A technician unlatches an optical module from the aisle by pulling this handle 1.8 mm; it must bear 50 N. It joins a 0.4 mm steel strip whose two legs stand at y ±8.2, x -82.5 to -76.3, z 2.7 to 12.6 (x from the cage's stop toward the contacts, z from the nose's underside), each with four 1.6 holes at x -80.8 and -78.2, z 5 and 11. The housing's nose between the legs is 14.8 wide and ends at x -83.5. A cable plug 12.4 wide and 7.7 high comes out of it along z 6.75 and must pass. Stay between z 0 and 13.5, and behind x -131. The module runs at up to 70 °C, and 100,000 are built a year.

TPU moulded over the steel legs joins handle and strip without fasteners. It flows through the eight holes, which key it against the pull, and it is soft enough to bend when a cable lifts the tip.

Two rails lead forward past the plug. They stand 15 apart, which leaves 1.3 on each side of a 12.4 sleeve. Each is 1.95 wide and 2.9 deep, about 5 mm² at the thinnest after draft, so 50 N gives 50 / 10 = 5 MPa. The joint round the legs still has to be pulled in a test.

The rails meet in a grip 10.7 long that ends at x -120.5, 37 in front of the nose. Both its faces are dished by 0.45 and have three cross ribs for the fingers. The side walls have 0.6 degree of draft.

The model, in FreeCAD:

```python
"""Pull tab."""

import math

import FreeCAD as App
import Part
from FreeCAD import Vector

WIDTH = 18.35
FRONT = -83.5
STEP = -76.3
NOSE_TOP = 13.4
SHEET = 0.4
BEND = 0.4
LEG_Y = 8.2  # middle of the sheet
ARM_Z = (2.7, 8.9)
LEG_HOLES, LEG_HOLE = [(x, z) for x in (-80.8, -78.2) for z in (5, 11)], 1.6  # key the pull tab
TAB_HALF, RAIL, RAIL_DEPTH, TAB_REAR, TAB_DRAFT = 9.45, 1.95, 2.9, STEP - 0.05, 0.6
RAIL_PATH = [(TAB_REAR - 0.12, 13.2), (-85, 13.2), (-99.5, 12.45), (-104.8, 10.7), (-109.3, 11.55), (-120.5, 10.2)]
RAIL_RADII = [60, 8, 6, 6]
GRIP_LENGTH, GRIP_RIM, GRIP_DEPTH, RIB_PITCH, RIB_LENGTH = 10.7, 2.8, 0.45, 2.1, 9.2

UP = Vector(0, 0, 1)


def prism(points, direction):
    """Extrude the polygon through these points."""
    return Part.Face(Part.makePolygon([*points, points[0]])).extrude(direction)


def drafted(x0, x1, half, radius, bottom, top, draft):
    """A block with rounded corners at x0, sized at the top and narrowing downwards by the draft."""
    depth = top - bottom
    inset = depth * math.tan(math.radians(draft))
    x, y = x0 + radius, half - radius
    body = prism(
        [Vector(x, -half, top), Vector(x, half, top), Vector(x, half - inset, bottom), Vector(x, inset - half, bottom)],
        Vector(x1 - x, 0, 0),
    )
    front = prism(
        [Vector(x, -y, top), Vector(x0, -y, top), Vector(x0 + inset, -y, bottom), Vector(x, -y, bottom)],
        Vector(0, 2 * y, 0),
    )
    corners = []
    for side, angle in ((y, 90), (-y, 180)):
        centre = Vector(x, side, bottom)
        corners.append(Part.makeCone(radius - inset, radius, depth, centre, UP, 90).rotated(centre, UP, angle))
    return body.multiFuse([front, *corners]).removeSplitter()


def follow(path, radii):
    """A face inside a closed path, with these radii at the corners after the first (0 is sharp)."""
    path = [Vector(*point) for point in path]
    edges, at = [], path[0]
    for before, corner, after, radius in zip(path, path[1:], path[2:] + path[:1], radii):
        if radius == 0:
            edges.append(Part.LineSegment(at, corner).toShape())
            at = corner
            continue
        back = (before - corner).normalize()
        ahead = (after - corner).normalize()
        half = back.getAngle(ahead) / 2
        start = corner + back * (radius / math.tan(half))
        stop = corner + ahead * (radius / math.tan(half))
        middle = corner + (back + ahead).normalize() * (radius / math.sin(half) - radius)
        edges.append(Part.LineSegment(at, start).toShape())
        edges.append(Part.Arc(start, middle, stop).toShape())
        at = stop
    edges.append(Part.LineSegment(at, path[0]).toShape())
    return Part.Face(Part.Wire(edges))


def extrude_side(face, half):
    """Stand a side view up in the XZ plane and extrude it this far both ways."""
    solid = face.translated(Vector(0, 0, -half)).extrude(Vector(0, 0, 2 * half))
    return solid.rotated(Vector(0, 0, 0), Vector(1, 0, 0), 90)


def make_slider():
    """The slider's legs and the bridge between them."""
    outer, inner = LEG_Y + SHEET / 2, LEG_Y - SHEET / 2
    under_bridge = NOSE_TOP - SHEET
    section = follow(
        [
            (-outer, 0),
            (-outer, NOSE_TOP),
            (outer, NOSE_TOP),
            (outer, 0),
            (inner, 0),
            (inner, under_bridge),
            (-inner, under_bridge),
            (-inner, 0),
        ],
        [BEND + SHEET, BEND + SHEET, 0, 0, BEND, BEND, 0],
    )
    sheet = section.extrude(Vector(0, 0, STEP - FRONT))
    # x to y, y to z, z to x
    sheet.Placement = App.Placement(Vector(FRONT, 0, 0), App.Rotation(Vector(1, 1, 1), 120))

    side = follow(
        [
            (STEP, NOSE_TOP),
            (FRONT, NOSE_TOP),
            (FRONT, 11.3),
            (FRONT + 1, 11.3),
            (FRONT + 1, ARM_Z[0]),
            (STEP, ARM_Z[0]),
        ],
        [0, 0.2, 0.2, 0.2, 0],
    )
    side = extrude_side(side, WIDTH / 2)
    holes = [
        Part.makeCylinder(LEG_HOLE / 2, WIDTH, Vector(x, -WIDTH / 2, z), Vector(0, 1, 0)) for x, z in LEG_HOLES
    ]
    return sheet.common(side.cut(holes))


def make_rib(x):
    """A drafted grip rib with round ends, on the floor of the dish."""
    radius, height = 0.3, 0.25
    tip = radius - height * math.tan(math.radians(20))
    y, z = RIB_LENGTH / 2 - radius, -GRIP_DEPTH
    bar = prism(
        [
            Vector(x - radius, -y, z),
            Vector(x + radius, -y, z),
            Vector(x + tip, -y, z + height),
            Vector(x - tip, -y, z + height),
        ],
        Vector(0, 2 * y, 0),
    )
    ends = []
    for side, angle in ((y, 0), (-y, 180)):
        centre = Vector(x, side, z)
        ends.append(Part.makeCone(radius, tip, height, centre, UP, 180).rotated(centre, UP, angle))
    return bar.multiFuse(ends).removeSplitter()


(end, end_z), (crest, crest_z), top = RAIL_PATH[-1], RAIL_PATH[-2], RAIL_PATH[0][1]
under = [(x, z - RAIL_DEPTH) for x, z in RAIL_PATH]
along = Vector(crest - end, 0, crest_z - end_z)
up = along.cross(Vector(0, 1, 0))
upper = App.Placement(Vector(end, 0, end_z), App.Rotation(along, Vector(0, 1, 0), up, "XZY"))
lower = App.Placement(
    Vector(end, 0, end_z - RAIL_DEPTH), App.Rotation(along, Vector(0, -1, 0), up * -1, "XZY")
)

# drafted plan, open between the rails
tab = drafted(end, STEP + 1, TAB_HALF, 2, 0, top, TAB_DRAFT)
opening = drafted(end + GRIP_LENGTH, 0, TAB_HALF - RAIL, 1, 0, top, -TAB_DRAFT)
tab = tab.cut(opening)

# side profile
profile = follow(
    [
        *RAIL_PATH,
        *reversed(under[2:]),
        (FRONT - 0.2, under[0][1]),
        (FRONT, 0),
        (TAB_REAR - 0.03, 0),
        (TAB_REAR, ARM_Z[0]),
    ],
    [*RAIL_RADII, 0, 0, *reversed(RAIL_RADII[1:]), 2, 0, 0, 0],
)
tab = tab.common(extrude_side(profile, TAB_HALF + 1))

# grip
for face in (upper, lower):
    dish = drafted(GRIP_RIM, GRIP_LENGTH + 3, 7.2, 1.5, -GRIP_DEPTH, 0.1, 30)
    dish.Placement = face
    ribs = Part.makeCompound([make_rib(GRIP_RIM + 3.5 + i * RIB_PITCH) for i in (-1, 0, 1)])
    ribs.Placement = face
    tab = tab.cut(dish).fuse(ribs)

# ejector marks
marks = Part.makeCompound(
    [Part.makeCylinder(1, 0.1, Vector(GRIP_RIM + 3.3, y, -GRIP_DEPTH - 0.1)) for y in (5.8, -5.8)]
)
marks.Placement = lower
tab = tab.cut(marks).cut(make_slider())

result = tab.removeSplitter()
Part.show(result)
```
